We need the toothed pulley that drives, and at the other end returns, the track of a small crawler that cleans solar panels.

- Track: a T10 belt, 60 mm wide, with teeth 2.5 mm high. One turn must move it 150 mm.
- Shaft: 11.98 mm, with a 4 × 4 × 40 mm parallel key that stands 1.5 mm out of it. One end of the key is level with the pulley's inner face, 31 mm from the track's middle.
- A separate 52 mm flange bears on each end face and keeps the track on.
- Torque: 10 N m rated, 15 N m at peak, both ways, at up to 167 rpm.
- Wet grit gets in.

The shop can't afford special tooling. 800 a year.

A T10 tooth is 10 mm of track, so 150 mm a turn means 15 teeth. Aluminium 6061 pulley bar is sold with that profile, so the shop saws a length, faces it, reams the bore and broaches the keyway. No teeth have to be cut. Hard anodising protects them from grit. Bore and keyway are masked for it: a coat 0.05 mm thick grows by half of that on each wall, which would close the bore by 0.05 mm, and the shaft has only 0.02 mm of play.

The pulley is 62 mm long: the 60 mm track gets 1 mm of play on each side between the flanges.

The key decides whether aluminium will do. At peak, 15 N m at a 6 mm radius is 2,500 N. The key's straight flank is 36 mm long and 1.5 mm high in the hub, so it presses with 46 MPa, which 6061-T6 carries easily. The keyway is 4 mm wide, with its floor 7.8 mm from the axis, and runs right through for the broach. Chamfers of 0.5 mm at both mouths of the bore help it onto the shaft.

CAD program (CadQuery, mm):

```python
"""Track pulley. Its axis is z; z = 0 is the outer end face, 31 mm from the track's middle."""

import math
import cadquery as cq

PITCH = 10
TOOTH_H = 2.5
PITCH_LINE = 0.92
PULLEY_TEETH, PULLEY_W = 15, 62
PULLEY_R = PULLEY_TEETH * PITCH / (2 * math.pi) - PITCH_LINE
BORE = 12
KEY_B = 4
KEY_TOP = 7.8


def polar(r, degrees):
    return r * math.cos(math.radians(degrees)), r * math.sin(math.radians(degrees))


def pulley_section():
    """T10 pulley bar, with a tooth on +x."""
    points = []
    for k in range(PULLEY_TEETH):
        for depth, turn in ((0, -4), (0, 0), (0, 4), (TOOTH_H + 0.2, 6.6), (TOOTH_H + 0.2, 17.4)):
            points.append(polar(PULLEY_R - depth, 360 * k / PULLEY_TEETH + turn))
    return points


keyway = cq.Workplane("XY").box(KEY_TOP, KEY_B, PULLEY_W, centered=(False, True, False))

pulley = (
    cq.Workplane("XY")
    .polyline(pulley_section())
    .close()
    .extrude(PULLEY_W)
    .faces(">Z")
    .workplane(origin=(0, 0, 0))
    .hole(BORE)
    .edges("%CIRCLE")
    .chamfer(0.5)
    .cut(keyway)
)

result = pulley
```
